Inside a prosthetic hand, an upright frame stands on the back of the wrist plate. Hooked loads and pushes on the fingers tip it backward. Design the brace that ties it to the front of the plate.

Measure forward from the frame's front face and up from the plate's top.

- Plate: two M3 clearance holes, 12.4 and 18.6 mm forward, screwed from below.
- Frame: three M3 countersunk holes at 30.5, 46 and 63 mm up, screwed from behind. Its front face begins at 19.5 mm up.
- All five holes lie in one upright plane.
- A 12 mm motor crosses this plane, its axis 2.2 mm forward and 8.5 mm up.
- Finger motors stand on both sides, from about 30 mm up. They leave 3.2 mm on one side of the plane and 3.5 mm on the other.

The worst load pulls the brace's foot up off the plate with 580 N. The hand is dry inside, and weight matters. Quantity: 200 a year.

The finger motors leave 6.7 mm, so the rib is a flat 6 mm profile on the plane of the screws. It is milled from the side in aluminium 7075-T6 and anodised.

Its foot runs from 9.4 to 21.6 mm forward and takes both plate screws. The rear edge rises straight past the crossing motor, 1.2 mm clear of it, then curves over it at 8 mm radius to meet the frame at 25 mm up. From there the back lies flat on the frame to 67 mm. The front edge leans back toward the top, where less moment is left to carry.

The pull puts 290 N on each foot screw, in M3 threads 7 mm deep. The back has threads 6 mm deep, the top one 5 mm. Three round-ended windows lighten the rib. They lie clear of the threads and leave edges of about 1.4 mm at the thinnest place, near the top.

The top thread in the back is shorter because the front edge slopes back there: a core hole 7 mm deep, like the other two, would leave only 0.3 mm of metal, and a 118° drill point would break through. Its core hole is 6 mm deep. That leaves 0.8 mm in front of the drill point, and the M3 x 10 screw, which reaches 4.5 mm into the rib through the 5.5 mm frame, still fits.

The part in CadQuery (millimetres):

```python
"""Palm rib. Braces the frame to the front of the wrist plate, over the thumb's rotation motor.

y runs forward and z up. The frame's front face is at y = -8.2, the plate's top at z = 206, and the plane of the screws at x = 0.
"""

import math
import cadquery as cq

PLATE_Z = 201.5
PLATE_T = 4.5
DECK = PLATE_Z + PLATE_T
FRAME_FRONT = -8.2
KNEE = (225.5, 231)
FOOT_THREAD = 7
RIB_T = 6
RIB_TOP = 273
RIB_FOOT = (1.2, 13.4)
RIB_FOOT_SCREWS = (4.2, 10.4)
RIB_SCREWS = (236.5, 252, 269)
RIB_WINDOWS = [((6.8, 219.5, 3), (5, 228.5, 2.9)), ((0.3, 243.8, 4), (0, 245.2, 3.8)), ((-1.9, 258.5, 2.6), (-2.3, 261.5, 2.2))]  # y, z, radius
RIB_THREADS = (6, 6, 5)  # the top one stays clear of the sloping front edge
WORM_Z = 214.5
PITCH = {1.6: 0.35, 2: 0.4, 2.5: 0.45, 3: 0.5, 4: 0.7}
Y, Z = cq.Vector(0, 1, 0), cq.Vector(0, 0, 1)


def polar(center, r, angle):
    return (center[0] + r * math.cos(math.radians(angle)), center[1] + r * math.sin(math.radians(angle)))


def outline(*rounds):
    """A side view of lines and arcs, anticlockwise round (y, z, radius); a negative radius is hollow, and (y, z) a sharp corner."""
    rounds = [(c[:2], c[2] if len(c) > 2 else 0) for c in rounds]
    pairs = list(zip(rounds, rounds[1:] + rounds[:1]))
    out = []
    for (a, ra), (b, rb) in pairs:
        dy, dz = b[0] - a[0], b[1] - a[1]
        out.append(math.degrees(math.atan2(dz, dy) - math.acos((ra - rb) / math.hypot(dy, dz))))
    profile = cq.Workplane("YZ").moveTo(*polar(*rounds[0], out[-1]))
    for k, ((a, ra), (b, rb)) in enumerate(pairs):
        if ra:
            swept = (out[k] - out[k - 1]) % math.copysign(360, ra)
            profile = profile.threePointArc(polar(a, ra, out[k - 1] + swept / 2), polar(a, ra, out[k]))
        profile = profile.lineTo(*polar(b, rb, out[k]))
    return profile.close()


def across(profile, width):
    """A side view (y, z), extruded evenly to both sides."""
    return profile.extrude(width / 2, both=True)


def tapped(body, at, along, d, depth):
    """A blind thread, its core drilled two pitches deeper."""
    thread = cq.Solid.makeCylinder(d / 2, depth, cq.Vector(*at), along)
    core = cq.Solid.makeCylinder((d - PITCH[d]) / 2, depth + 2 * PITCH[d], cq.Vector(*at), along)
    return body.cut(thread).cut(core)


heel, toe = RIB_FOOT
rib = across(outline((heel, DECK), (toe, DECK), (toe - 10, DECK + 10, 10), (FRAME_FRONT + 5, RIB_TOP - 2, 2), (FRAME_FRONT, RIB_TOP), (FRAME_FRONT, KNEE[1]), (heel - 8, WORM_Z + 4, -8)), RIB_T)
for window in RIB_WINDOWS:
    rib = rib.cut(across(outline(*window), RIB_T))
for y in RIB_FOOT_SCREWS:
    rib = tapped(rib, (0, y, DECK), Z, 3, FOOT_THREAD)
for z, depth in zip(RIB_SCREWS, RIB_THREADS):
    rib = tapped(rib, (0, FRAME_FRONT, z), Y, 3, depth)

result = rib
```
